A pen dispenser stands in a box, short of the back wall, and its handle works in the niche between them. I need the plate that closes one side of that niche, so that rain and fingers stay out of the box. Two per aircraft, 40 a year, the same for both sides.

Measure from the corner where the back wall's inner face meets the shelf's top:
- The dispenser's cheek has a round of radius 54, centred 109.5 from the wall and 47.5 up. Below that height its front is upright, 55.5 from the wall.
- The hopper's face is 99.5 from the wall.
- A flat roof will lie on your plate, from 183.5 up at the hopper to 226 up at the wall.
- The shelf is 3 thick, with a slot from 18.4 to 38.6 from the wall, open for plates up to 3 thick.

A small magnet catch is glued to one plate, 213 up, near the wall. There's no other load.

Nothing but a door magnet pulls on this plate, so thin sheet will do. I take 1.5 mm birch ply, laser-cut and painted. The outline is flat with one large arc, which the laser cuts as easily as a straight edge.

The arc has a radius of 54.6, so it follows the cheek with a gap of 0.6. The edges beside the hopper and the cheek's upright front stand 0.5 clear. The top edge slopes straight from 183.5 to 226 up, and the roof is glued along it.

A tab 20 long and 3 deep drops into the shelf's slot with 0.1 of play at each end. It sets the plate's distance from the wall while the glue dries, and ends flush with the shelf's underside. Sideways the slot leaves at least 1.5 of play, so hold the plate against the slot's side nearer the handle, in line with the cheek, until the glue has set. The plate has no handed features, so turning it over isn't needed and one drawing serves both sides.

The model, in CadQuery:

```python
"""Niche side. Closes the gap between a cheek of the pen dispenser and the back wall.

x runs toward the back wall and y up; the corner where the wall meets the shelf's top lies at (168.5, 44).
"""

import cadquery as cq

BOX_D = 340
SKIN = 1.5
IN_Y = BOX_D / 2 - SKIN
SHELF_Z = 44
PLY = 3
NICHE_TOP = 270
PEN_AT = (-32, -6, SHELF_Z)
HOPPER_DEPTH = 75
PEN_HEIGHT = 185
PIVOT = (65, 47.5)
CHEEK_R = 54

NICHE_BACK = PEN_AT[1] + HOPPER_DEPTH + 0.5
NICHE_EAVE = SHELF_Z + PEN_HEIGHT - SKIN
NICHE_TENON_Y = (130, 150)

centre = (PEN_AT[1] + PIVOT[0], SHELF_Z + PIVOT[1])
tenon = (
    cq.Workplane("XY")
    .box(NICHE_TENON_Y[1] - NICHE_TENON_Y[0], PLY, SKIN, centered=False)
    .translate((NICHE_TENON_Y[0], SHELF_Z - PLY, 0))
)
side = (
    cq.Workplane("XY")
    .polyline([
        (centre[0] + CHEEK_R + 0.5, SHELF_Z),
        (IN_Y, SHELF_Z),
        (IN_Y, NICHE_TOP),
        (NICHE_BACK, NICHE_EAVE),
        (NICHE_BACK, centre[1]),
        (centre[0] + CHEEK_R + 0.5, centre[1]),
    ])
    .close()
    .extrude(SKIN)
    .moveTo(*centre)
    .circle(CHEEK_R + 0.6)
    .cutThruAll()
    .union(tenon)
)

result = side
```
